Beside an actuator's body hangs a servo motor that needs a housing. Datum: the motor's flange face, z toward its rear; x and y from the motor's axis.

- Carrier plate at z 0 and end plate at z 159, both 70 × 66.5 and centred at x 1, y 2.75. Each is held by four M3 screws, ±30.5 and ±28.75 from that centre, which reach 8 mm in.
- Motor: 40 square, 105 long; its sockets stand up to y 28.5.
- A circuit board, 50 wide, 36 long and 1.6 thick, stands upright at x 28.4 to 30, centred on y 2.75. It slides in from the end plate's side, and its solder legs reach x 31.9.
- Someone may shove the far end with 200 N, 169 mm from the carrier plate.
- Dry workshop, dust and swarf.
- 600 are made a year.

The section is the same from end to end, so an extrusion in 6063, sawn and faced to 159 mm, needs only tapping afterwards.

Walls are 2 mm. Each corner is filled round a 2.5 mm port that is tapped M3, 10 mm deep, at both ends. A 1.4 mm slit opens each port to the inside, so the die needs no separate core for it.

Two ribs on one wall form 2.2 mm grooves for the 1.6 mm board. They hold it off the wall, with 2.1 mm beyond its solder legs.

The motor takes 105 mm of the length and leaves 54 mm for its plugs and looped leads.

An upward or downward shove makes 200 × 0.169 = 34 N m at the carrier plate. Two screws, about 62 mm from the far edge, then carry about 270 N each.

CAD program (build123d, mm):

```python
"""Folded motor cover.

z = 0 is its end at the end plate, and z runs toward the carrier plate at 159; the motor's axis is at x = 69, y = 31.
"""

import math
from build123d import *

CORNER = 1  # the ribs' roots end this far inside the wall's outer face
FOOT = 0.5  # the cover stops this far above the underside of the actuator's base (y = 0), so only the base bears on the machine
WALL = 2
HOOD_L = 159
PORT_D, PORT_BORE, PORT_SLIT = 6.6, 2.5, 1.4  # the corner ports, for M3 screws
PORT_THREAD = 10
CAN_W, CAN_H, CAN_R, CAN_X, CAN_INSET = 70, 67, 3, 70, 4.5
CAN_Y = (FOOT + CAN_H) / 2  # its middle
CAN_SCREWS = [(CAN_X + s * (CAN_W / 2 - CAN_INSET), y) for y in (FOOT + CAN_INSET, CAN_H - CAN_INSET) for s in (-1, 1)]
FOLDED_BOARD_X = 99  # the board's face toward the wall; its solder legs end 2.1 short of the wall
BOARD_W = 50
BOARD_T = 1.6
CARD_PLAY, CARD_LIP, CARD_RIB = 0.3, 1.5, 1.5  # the cover's board grooves
DOWN = (Align.CENTER, Align.CENTER, Align.MAX)


def rear(points, z):
    return [Pos(x, y, z) for x, y in points]


def front(points, z):
    return [Pos(x, y, z) * Rot(0, 180, 0) for x, y in points]


def bore(places, d, depth, lead=0.0):
    """Flat-bottomed holes, each down the z of its place, with a 45 degree lead-in."""
    with Locations(*places):
        Cylinder(d / 2, depth, align=DOWN, mode=Mode.SUBTRACT)
        if lead:
            Cone(d / 2, d / 2 + lead, lead, align=DOWN, mode=Mode.SUBTRACT)


def can_outline(inset=0.0):
    return rounded(CAN_W - 2 * inset, CAN_H - FOOT - 2 * inset, CAN_R - inset, (CAN_X, CAN_Y))


def can_section():
    groove_x, rib_y = FOLDED_BOARD_X - BOARD_T / 2, BOARD_W / 2 - CARD_LIP
    rib_w = CAN_X + CAN_W / 2 - CORNER - groove_x + BOARD_T / 2 + CARD_PLAY + CARD_RIB
    with BuildSketch() as section:
        add(can_outline())
        add(can_outline(WALL), mode=Mode.SUBTRACT)
        for x, y in CAN_SCREWS:  # screw ports, each filling its corner
            with Locations((x + math.copysign(WALL, x - CAN_X), y + math.copysign(WALL, y - CAN_Y))):
                RectangleRounded(PORT_D + 2 * WALL, PORT_D + 2 * WALL, 2)
        add(can_outline(), mode=Mode.INTERSECT)
        with Locations(*[(CAN_X + CAN_W / 2 - CORNER - rib_w / 2, CAN_Y + s * (rib_y + 2.5)) for s in (-1, 1)]):  # board grooves
            RectangleRounded(rib_w, 5, 0.4)
        with Locations((groove_x, CAN_Y)):
            Rectangle(BOARD_T + 2 * CARD_PLAY, BOARD_W + 2 * CARD_PLAY, mode=Mode.SUBTRACT)
        for x, y in CAN_SCREWS:
            with Locations(Location((x, y, 0), 0 if x < CAN_X else 180)):
                Circle(PORT_BORE / 2, mode=Mode.SUBTRACT)
                Rectangle(PORT_D, PORT_SLIT, align=(Align.MIN, Align.CENTER), mode=Mode.SUBTRACT)
    return section.sketch


def rounded(width, height, radius, at=(0, 0)):
    with BuildSketch() as outline:
        with Locations(at):
            RectangleRounded(width, height, radius)
    return outline.sketch


with BuildPart() as cover:
    extrude(can_section(), amount=HOOD_L, dir=(0, 0, 1))
    bore(front(CAN_SCREWS, 0) + rear(CAN_SCREWS, HOOD_L), 3, PORT_THREAD)  # M3

result = cover.part
```
